- Joins a rail carriage to the upright of a hand-pushed bridge, on each side of a film-laying machine: 120 a year.
- Zero is the centre of the carriage's top; x runs along the rail, y toward the machine's middle.
- Carriage: top 39.4 mm long and 34 mm wide, with M4 threads at x ±13, y ±13 mm, 5 mm deep.
- Upright: its flat foot, 40 mm along x, covers y -4 to 8 mm and stands 12 mm above the carriage. It has M4 threads in the foot at x ±4.5, y 3.5 mm, 10 mm deep.
- Roller block: slides down the upright's inner face, and at its lowest setting lands on this part, 12 mm above the carriage, beyond y 8 mm.
- Loads: the upright pulls up with 125 N if the roller jams. The hand adds 15 N along the rail, 100 mm above the upright's foot.
- Dry indoor air.

Two screw patterns have to meet in a height of 12 mm, so this is a plain block, 40 x 36 x 12 mm, milled from 6061-T6 and anodised.

Four M4 screws go down into the carriage. Their wells are 4.2 mm deep for 4 mm heads, so nothing stands up where the roller block lands. The 7.8 mm below the heads lets 12 mm screws enter the carriage by 4.2 mm of its 5. The wells clear the upright's foot by at least 1.25 mm, so these screws stay within reach once it is fitted.

Two more M4 screws go up into the upright, sunk equally deep so that the underside lies flat on the carriage. Screws 16 mm long enter the upright by 8.2 mm. The carriage covers their heads, so the upright is screwed on first.

Two are enough: with the upright tipping along the rail about its edge, they average (125 + 15 × 100 / 20) / 2 = 100 N.

CAD program (CadQuery, mm):

```python
"""Shoe."""

import cadquery as cq

CLEAR = {2: 2.4, 3: 3.4, 4: 4.5, 5: 5.5, 6: 6.6}
SINK = {3: 6, 4: 7.5, 5: 9.5}
MAIN = dict(along=26, across=26)  # size 15 profile rail
RAIL_Y = 197
BRIDGE_L = 40
INSIDE = 189
SHOE_W = 36
SHOE_T = 12
SHOE_SINK = 4.2
HEEL_SPAN = 9
HEEL_IN = 4.5
SIDES = (-1, 1)
CARRIAGE_HOLES = [(e * MAIN["along"] / 2, s * MAIN["across"] / 2) for s in SIDES for e in SIDES]
SHOE_TIES = [(e * HEEL_SPAN / 2, RAIL_Y - INSIDE - HEEL_IN) for e in SIDES]

TOP = cq.Workplane("XY", origin=(0, 0, SHOE_T))
UNDERSIDE = cq.Workplane(cq.Plane(origin=(0, 0, 0), xDir=(-1, 0, 0), normal=(0, 0, -1)))

shoe = (
    cq.Workplane("XY")
    .box(BRIDGE_L, SHOE_W, SHOE_T, centered=(True, True, False))
    # size 15 carriage, 26 x 26
    .copyWorkplane(TOP)
    .pushPoints(CARRIAGE_HOLES)
    .cboreHole(CLEAR[4], SINK[4], SHOE_SINK)
    .copyWorkplane(UNDERSIDE)
    .pushPoints(SHOE_TIES)
    .cboreHole(CLEAR[4], SINK[4], SHOE_SINK)
)

result = shoe
```
